Between a robot gearbox and its motor, this ring centres one on the other and closes the grease room, in 2,000 gearboxes a year where mass counts. From the gearbox's rear face as zero, counted toward the motor, a 62.98 mm pilot with a 0.5 mm chamfer stands out 3.5 mm, a spinning bearing 49 mm across reaches 3 mm, an O-ring presses on the ring's face out to 72.4 mm diameter, and twelve M5 x 14 or longer screws, with 8.5 mm heads on the motor's side, sit every 30° on an 82 mm circle, six of them in the gearbox's threads and six in the robot frame behind it. The 57 mm square motor has a shaft seal of its own, a 38.1 mm pilot, M4 x 10 screws through its 5 mm flange on a 47.14 mm square, and a 21 mm shaft that must reach 9.5 mm into the gearbox.

The shaft sets the length: 21 - 9.5 puts the motor's face 11.5 mm from the gearbox. At full width that would leave an M5 x 14 screw 2.5 mm of thread. So the rim is 7.5 mm thick, which leaves 6.5 mm, and a 4 mm boss carries the motor. The boss is milled to a 57 mm square; left round at 76 mm, it would run 1.25 mm under the screw heads.

Aluminium 6061-T6 is strong enough and a third of steel's weight. The ring is turned from tube, with the 63 mm recess and the 38.12 mm motor register bored in one pass, so they share an axis.

The recess is 4 mm deep, 0.5 mm more than the pilot and 1 mm clear of the spinning bearing. Its 1 mm corner radius leaves about 0.75 mm of wall to the motor's blind screw holes, where a sharp corner would leave 0.35 mm. A groove in the boss takes an O-ring under the motor.

CAD program (CadQuery, mm):

```python
"""Adapter, built about Z, with z = 0 on the gearbox's rear face and the motor toward -Z."""

import math
import cadquery as cq

EDGE = 0.3  # usual edge break
MOUTH = 0.2  # countersink of drilled and tapped holes, a side
POINT = 140  # of the carbide drills
PILOT_PLAY = 0.02  # the motor's register is bored so much wider than its pilot
PITCH = {2: 0.4, 2.5: 0.45, 3: 0.5, 4: 0.7, 5: 0.8, 6: 1}  # ISO coarse threads
MOUNT_PCD = 82
REAR_PILOT_D = 63
ADAPTER_D, ADAPTER_T, ADAPTER_RECESS_DEPTH, ADAPTER_BORE_D = 91, 7.5, 4, 44
ADAPTER_RECESS_R = 1
ADAPTER_BOSS_D, ADAPTER_BOSS_W, ADAPTER_BOSS_H = 76, 57, 4  # square like the motor, so that every screw head on the rim has room
MOTOR_Z = -ADAPTER_T - ADAPTER_BOSS_H  # so that a shaft 21 long reaches 9.5 into the gearbox
ADAPTER_N, ADAPTER_HOLE_D, ADAPTER_THREAD = 12, 5.3, 4
MOTOR_PILOT_D, MOTOR_SQUARE, MOTOR_N = 38.1, 47.14, 4  # face of a 57 mm (NEMA 23) motor with a shaft 8 x 21
MOTOR_THREAD, MOTOR_TAP_DEPTH, MOTOR_DRILL_DEPTH = 4, 6.1, 7.2  # for screws M4 x 10 through its 5 mm flange
MOTOR_REGISTER_D, MOTOR_REGISTER_T = MOTOR_PILOT_D + PILOT_PLAY, 2
MOTOR_GROOVE_D, MOTOR_GROOVE_W, MOTOR_GROOVE_DEPTH = 50, 2.1, 1.15  # for an O-ring 50 x 1.5, which the installer brings with the motor


def point_length(d):
    return d / 2 / math.tan(math.radians(POINT / 2))


def tapped_hole(d, depth, drill_depth, mouth=MOUTH):
    """The room of a tapped blind hole that goes up from z = 0, with countersink, drilled end and point."""
    drill_d = d - PITCH[d]
    return (
        cq.Workplane("XZ")
        .polyline([
            (0, 0),
            (d / 2 + mouth, 0),
            (d / 2, mouth),
            (d / 2, depth),
            (drill_d / 2, depth),
            (drill_d / 2, drill_depth),
            (0, drill_depth + point_length(drill_d)),
        ])
        .close()
        .revolve(360, (0, 0), (0, 1))
    )


# the turned piece
adapter = (
    cq.Workplane("XZ")
    .moveTo(ADAPTER_BORE_D / 2, MOTOR_Z + MOTOR_REGISTER_T)
    # register
    .lineTo(MOTOR_REGISTER_D / 2, MOTOR_Z + MOTOR_REGISTER_T)
    .lineTo(MOTOR_REGISTER_D / 2, MOTOR_Z + EDGE)
    .lineTo(MOTOR_REGISTER_D / 2 + EDGE, MOTOR_Z)
    # boss
    .lineTo(ADAPTER_BOSS_D / 2 - EDGE, MOTOR_Z)
    .lineTo(ADAPTER_BOSS_D / 2, MOTOR_Z + EDGE)
    .lineTo(ADAPTER_BOSS_D / 2, -ADAPTER_T)
    # rim
    .lineTo(ADAPTER_D / 2 - EDGE, -ADAPTER_T)
    .lineTo(ADAPTER_D / 2, -ADAPTER_T + EDGE)
    .lineTo(ADAPTER_D / 2, -EDGE)
    .lineTo(ADAPTER_D / 2 - EDGE, 0)
    # recess
    .lineTo(REAR_PILOT_D / 2 + EDGE, 0)
    .lineTo(REAR_PILOT_D / 2, -EDGE)
    .lineTo(REAR_PILOT_D / 2, -ADAPTER_RECESS_DEPTH + ADAPTER_RECESS_R)
    .tangentArcPoint((-ADAPTER_RECESS_R, -ADAPTER_RECESS_R))
    # bore
    .lineTo(ADAPTER_BORE_D / 2 + EDGE, -ADAPTER_RECESS_DEPTH)
    .lineTo(ADAPTER_BORE_D / 2, -ADAPTER_RECESS_DEPTH - EDGE)
    .close()
    .revolve(360, (0, 0), (0, 1))
)

# plain and tapped holes in the rim
adapter = (
    adapter.copyWorkplane(cq.Workplane("XY"))
    .polarArray(MOUNT_PCD / 2, 0, 360, ADAPTER_N)
    .cskHole(ADAPTER_HOLE_D, ADAPTER_HOLE_D + 2 * MOUTH, 90, ADAPTER_T)
    .polarArray(MOUNT_PCD / 2, 180 / ADAPTER_N, 360, ADAPTER_N)
    .cskHole(ADAPTER_THREAD, ADAPTER_THREAD + 2 * MOUTH, 90, ADAPTER_T)
)

motor_face = cq.Workplane("XY", origin=(0, 0, MOTOR_Z))

# the boss's four flats
flats = motor_face.circle(ADAPTER_D / 2).rect(ADAPTER_BOSS_W, ADAPTER_BOSS_W).extrude(ADAPTER_BOSS_H)
adapter = adapter.cut(flats)

# the O-ring's groove
groove = (
    cq.Workplane("XY", origin=(0, 0, MOTOR_Z))
    .circle(MOTOR_GROOVE_D / 2 + MOTOR_GROOVE_W)
    .circle(MOTOR_GROOVE_D / 2)
    .extrude(MOTOR_GROOVE_DEPTH)
)
adapter = adapter.cut(groove)

# the motor's screw holes
tapped = tapped_hole(MOTOR_THREAD, MOTOR_TAP_DEPTH, MOTOR_DRILL_DEPTH).val()
motor_holes = (
    cq.Workplane("XY", origin=(0, 0, MOTOR_Z))
    .polarArray(MOTOR_SQUARE * math.sqrt(2) / 2, 180 / MOTOR_N, 360, MOTOR_N)
    .eachpoint(lambda loc: tapped.moved(loc), True)
)
adapter = adapter.cut(motor_holes)

result = adapter
```
